Please design the upright for a welded machine base. Heights are from the floor.

- Below it sits a foot plate, 50.8 mm square, with its top face at 62 mm.
- Deck and guard pads rest on the frame's top plane at 545 mm.
- Horizontal rails butt against its sides, centred at 160.4 and 519.6 mm. They are 50.8 mm square mild steel tube with a 6.35 mm wall, and their top and bottom faces must meet a flat side.

The whole machine weighs about 1,600 kg on eight uprights. On an uneven floor, assume four carry it: 3.9 kN each. When the machine is dragged, each of those also sees 1.2 kN sideways at the floor. Dry hall, occasional wet mopping. We need 48 a year.

The upright fills the gap from 62 to 545 mm, so it's 483 mm long. I cut it from the same 50.8 × 6.35 mm S235 tube as the rails: one stock size, equal walls to weld, and sides as wide as the rails that meet them.

With its rounded corners the section is 1,060 mm², so 3.9 kN gives 3.7 MPa. Dragging is worse. The foot acts as a lever up to the underside of the lower rail, at 135 mm: 1,200 N × 135 mm on a section modulus of 13,400 mm³ is 12 MPa. Both are far below yield, so a thinner tube would carry the load. Sharing the rails' stock decides the wall.

Both ends are sawn square, with no holes. The foot plate closes the bottom, and the frame is painted after welding.

The part in FreeCAD (millimetres):

```python
"""Leg. It stands on z = 0, which is 62 mm above the floor."""

import FreeCAD as App
import Part
from FreeCAD import Vector

TUBE, TUBE_WALL = 50.8, 6.35
LEG_Z = 62
FRAME_Z = 545


def slab(width, depth, z0, z1, r=0):
    box = Part.makeBox(width, depth, z1 - z0, Vector(-width / 2, -depth / 2, z0))
    if not r:
        return box
    upright = [e for e in box.Edges if abs(e.CenterOfMass.z - (z0 + z1) / 2) < 1e-6]
    return box.makeFillet(r, upright)


def box_tube(width, depth, wall, length):
    outer = slab(width, depth, 0, length, 1.5 * wall)
    inner = slab(width - 2 * wall, depth - 2 * wall, 0, length, 0.5 * wall)
    return outer.cut(inner)


result = box_tube(TUBE, TUBE, TUBE_WALL, FRAME_Z - LEG_Z)
Part.show(result)
```
